Four of these stand under every ladder, 80,000 a year, each closing the lower end of an aluminium box rail, gripping wet or hard floors and bearing up to about 1,000 N. The rail is 60 x 25.5 mm outside with 4 mm corners and spreads sideways by 14°, while the ladder leans up to 25° either way in the climbing direction. A 2 mm metal plate of the rail's outline lies under its sawn end; taking that plate's underside as datum, a 4.8 mm rivet enters each narrow rail face 18 mm above it, and rainwater from inside the rail must drain out through five 3 mm holes in the plate, 11.4 mm apart along its middle.

The foot needs grip and must stay on, so I mould it in thermoplastic elastomer as a boot. A sleeve 35 mm high with walls of about 2.5 mm fits over the rail, and the two rivets hold it.

The sole is part of a cylinder of 45 mm radius, so it meets the floor in the same way at any lean. Its axis is tilted 14° from square to the rail and so lies level, which puts the full width on the ground. Seven V-grooves run across the direction in which the legs would slide. On the outer side the sole spreads to a small toe.

A solid block would cool slowly and sink. Five pockets, 7 mm wide at 11.4 mm pitch, leave ribs of 4.4 mm under the plate and 5 mm of sole between the grooves. A 3 mm drain runs on from each pocket through the sole, in line with the plate's holes. Two side pins in the mould form the rivet holes.

The model, in FreeCAD:

```python
"""Foot. A boot over the rail's end; X points down the rail and Z to its outer side, and the foot plate lies on x = 0. The round sole lies level, and spreads to a toe on the outer side."""

import math

import FreeCAD as App
import Part
from FreeCAD import Vector

RAIL_D, RAIL_T, RAIL_R = 60, 25.5, 4
RAIL_SIDE = 1.75
FLARE = 14
BLIND_HOLE = 5
SLEEVE, FOOT_WALL, SOLE_H, SOLE_R = 35, 2.5, 20, 45
TOE, TOE_AT, TOE_R = 3.5, 9, 100
SOLE_T, POCKETS, POCKET_PITCH, POCKET_W = 5, 5, 11.4, 7
GROOVES, GROOVE_ARC, DRAIN = 7, 72, 3
FOOT_RIVET_AT = -18
SOLE = App.Placement(Vector(SOLE_H, 0, 0), App.Rotation(Vector(0, 1, 0), FLARE)) * App.Placement(
    Vector(-SOLE_R, 0, 0), App.Rotation()
)  # the sole's axis lies level


def above_sole(radius):
    """All that lies over a round sole of that radius."""
    x, y = radius / 2, radius * math.sqrt(3) / 2
    arc = Part.Arc(Vector(x, -y, -100), Vector(radius, 0, -100), Vector(x, y, -100)).toShape()
    lines = Part.makePolygon([
        Vector(x, y, -100),
        Vector(x, 100, -100),
        Vector(x - 200, 100, -100),
        Vector(x - 200, -100, -100),
        Vector(x, -100, -100),
        Vector(x, -y, -100),
    ])
    solid = Part.Face(Part.Wire([arc] + lines.Edges)).extrude(Vector(0, 0, 200))
    solid.Placement = SOLE
    return solid


def rounded(x, width, height, radius):
    """Rounded rectangle across the rail at x, its width along Y."""
    arcs = []
    for start, sy, sz in [(0, 1, 1), (90, -1, 1), (180, -1, -1), (270, 1, -1)]:
        centre = Vector(x, sy * (width / 2 - radius), sz * (height / 2 - radius))
        points = []
        for angle in (start, start + 45, start + 90):
            a = math.radians(angle)
            points.append(centre + Vector(0, radius * math.cos(a), radius * math.sin(a)))
        arcs.append(Part.Arc(*points))
    edges = []
    for arc, following in zip(arcs, arcs[1:] + arcs[:1]):
        edges.append(arc.toShape())
        edges.append(Part.makeLine(arc.EndPoint, following.StartPoint))
    return Part.Wire(edges)


def tapered(x, length, width, height, radius, taper):
    """Rounded block from x along the rail; it narrows by the taper angle on every side."""
    d = abs(length) * math.tan(math.radians(taper))
    return Part.makeLoft(
        [
            rounded(x, width, height, radius),
            rounded(x + length, width - 2 * d, height - 2 * d, radius - d),
        ],
        True,
        True,
    )


side = RAIL_T / 2 + FOOT_WALL
foot = tapered(
    -SLEEVE, SLEEVE + 2 * SOLE_H, RAIL_D + 2 * FOOT_WALL, 2 * side, RAIL_R + FOOT_WALL, -0.6
)

toe_axis = Vector(0, 0, side + TOE - TOE_R)
toe = Part.Face(Part.makePolygon([
    Vector(TOE_AT - 7, 0, side - 1),
    Vector(TOE_AT, 0, side + TOE),
    Vector(2 * SOLE_H, 0, side + TOE + 0.3),
    Vector(2 * SOLE_H, 0, side - 1),
    Vector(TOE_AT - 7, 0, side - 1),
]))
toe.rotate(toe_axis, Vector(1, 0, 0), -30)
toe = toe.revolve(toe_axis, Vector(1, 0, 0), 60)
toe = toe.common(Part.makeBox(200, RAIL_D + 2, 20, Vector(-100, -(RAIL_D + 2) / 2, side - 3)))
foot = foot.fuse(toe).common(above_sole(SOLE_R))

rail = tapered(0, -SLEEVE, RAIL_D, RAIL_T, RAIL_R, -0.5)
foot = foot.cut(rail)

# pockets between ribs keep the walls even
pocket_ys = [(i - (POCKETS - 1) / 2) * POCKET_PITCH for i in range(POCKETS)]
pocket = tapered(0, SOLE_H, POCKET_W, RAIL_T - 2 * RAIL_SIDE, 2, 1)
pocket = pocket.common(pocket)if False else pocket
pockets = Part.makeCompound([pocket.translated(Vector(0, y, 0)) for y in pocket_ys])
foot = foot.cut(pockets.common(above_sole(SOLE_R - SOLE_T)))

# tread
groove_l = RAIL_T + TOE
groove = Part.Face(Part.makePolygon([
    Vector(SOLE_R - 1.2, 0, -groove_l),
    Vector(SOLE_R + 0.5, -2.2, -groove_l),
    Vector(SOLE_R + 0.5, 2.2, -groove_l),
    Vector(SOLE_R - 1.2, 0, -groove_l),
])).extrude(Vector(0, 0, 2 * groove_l))
tread = Part.makeCompound([
    groove.rotated(Vector(0, 0, 0), Vector(0, 0, 1), -GROOVE_ARC / 2 + i * GROOVE_ARC / (GROOVES - 1))
    for i in range(GROOVES)
])
tread.Placement = SOLE
foot = foot.cut(tread)

# drains
drains = Part.makeCompound([
    Part.makeCylinder(DRAIN / 2, 2 * SOLE_H, Vector(0, y, 0), Vector(1, 0, 0)) for y in pocket_ys
])
foot = foot.cut(drains)

rivet = Part.makeCylinder(
    BLIND_HOLE / 2, 2 * RAIL_D, Vector(FOOT_RIVET_AT, -RAIL_D, 0), Vector(0, 1, 0)
)
foot = foot.cut(rivet)

result = foot.removeSplitter()
Part.show(result)
```
